Seventy times a year, fourteen in each exhibition robot, a limb tube has to end in a flat face that a sheet bracket screws to. The tube is 25 mm outside, and its drawn bore strays from 22.7 to 23.3 mm; a 3.4 mm hole through its wall lies 6 mm from the end. The bracket is 2 mm thick, with a 10.2 mm hole in the middle and four holes for M2.5 screws on an 18 mm circle, at 45° to the hole in the tube's wall. A servo lead of 2.6 mm in a rubber sleeve of 7 mm passes through the middle. At the hip the joint sees 3.2 N m of bending. The bracket must come off for repair; the tube needn't.

The bore strays by 0.6 mm, so a press fit would be loose in one tube and split the next. I turn the spigot to 22.6 mm and bond it with epoxy, which fills whatever gap there is over 12 mm of length. An M3 screw through the hole in the tube's wall sets the angle and secures the bond.

It is a round part with one flat face, so it is turned from 6061 bar and then drilled in a jig. A 25 mm flange, 2 mm thick, stops against the tube's end and carries the bracket. The pilot is 10 mm across and 1.8 mm high, just less than the sheet, so it centres the bracket without standing through it.

The four M2.5 threads are 6 mm deep. At 45° they stay clear of the cross screw's hole. Bending of 3.2 N m puts about 125 N on each screw. The 7 mm bore takes the sleeve and the lead.

CAD program (FreeCAD, mm):

```python
"""Tube plug. The face that bears on a bracket is z = 0; the spigot goes up into the tube."""

import math

import FreeCAD as App
import Part
from FreeCAD import Vector

PITCH = {2: 0.4, 2.5: 0.45, 3: 0.5, 4: 0.7, 6: 1, 22: 1.5}
TUBE_D, TUBE_WALL = 25, 1  # drawn tube
BOND_LINE = 0.2  # of epoxy round each plug; it takes up the scatter of the tube's drawn bore, 22.7 to 23.3
PLUG_FLANGE, PLUG_SPIGOT, PLUG_D, PLUG_BORE = 2, 12, TUBE_D - 2 * (TUBE_WALL + BOND_LINE), 7
PILOT_D = 10
PILOT_LENGTH = 1.8
PLUG_CIRCLE = 18
PLUG_TAP = 6
CROSS_SCREW = 6  # from each end of a tube, on its rear side
X = Vector(1, 0, 0)
Z = Vector(0, 0, 1)


def circle(diameter, count, start=0, step=None):
    turns = [math.radians(start + k * (step or 360 / count)) for k in range(count)]
    return [(diameter / 2 * math.cos(t), diameter / 2 * math.sin(t)) for t in turns]


def bore(shape, points, way, diameter, depth):
    """Holes that go in from each point, along the way."""
    for point in points:
        shape = shape.cut(Part.makeCylinder(diameter / 2, depth, point, way))
    return shape


PLUG_HOLES = circle(PLUG_CIRCLE, 4, 45)

top, pilot, spigot, hole = PLUG_FLANGE + PLUG_SPIGOT, PILOT_D / 2, PLUG_D / 2, PLUG_BORE / 2
profile = [(hole, -PILOT_LENGTH), (pilot - 0.4, -PILOT_LENGTH), (pilot, 0.4 - PILOT_LENGTH), (pilot, 0), (TUBE_D / 2, 0), (TUBE_D / 2, PLUG_FLANGE),
           (spigot, PLUG_FLANGE), (spigot, top - 0.6), (spigot - 0.6, top), (hole, top)]
outline = Part.makePolygon([Vector(x, 0, z) for x, z in profile + profile[:1]])
plug = Part.Face(outline).revolve(Vector(0, 0, 0), Z, 360)

mouths = [Vector(x, y, 0) for x, y in PLUG_HOLES]
plug = bore(plug, mouths, Z, 2.5 - PITCH[2.5], top)
plug = bore(plug, mouths, Z, 2.5, PLUG_TAP)
plug = bore(plug, [Vector(-TUBE_D / 2, 0, PLUG_FLANGE + CROSS_SCREW)], X, 3, TUBE_D / 2)

result = plug
Part.show(result)
```
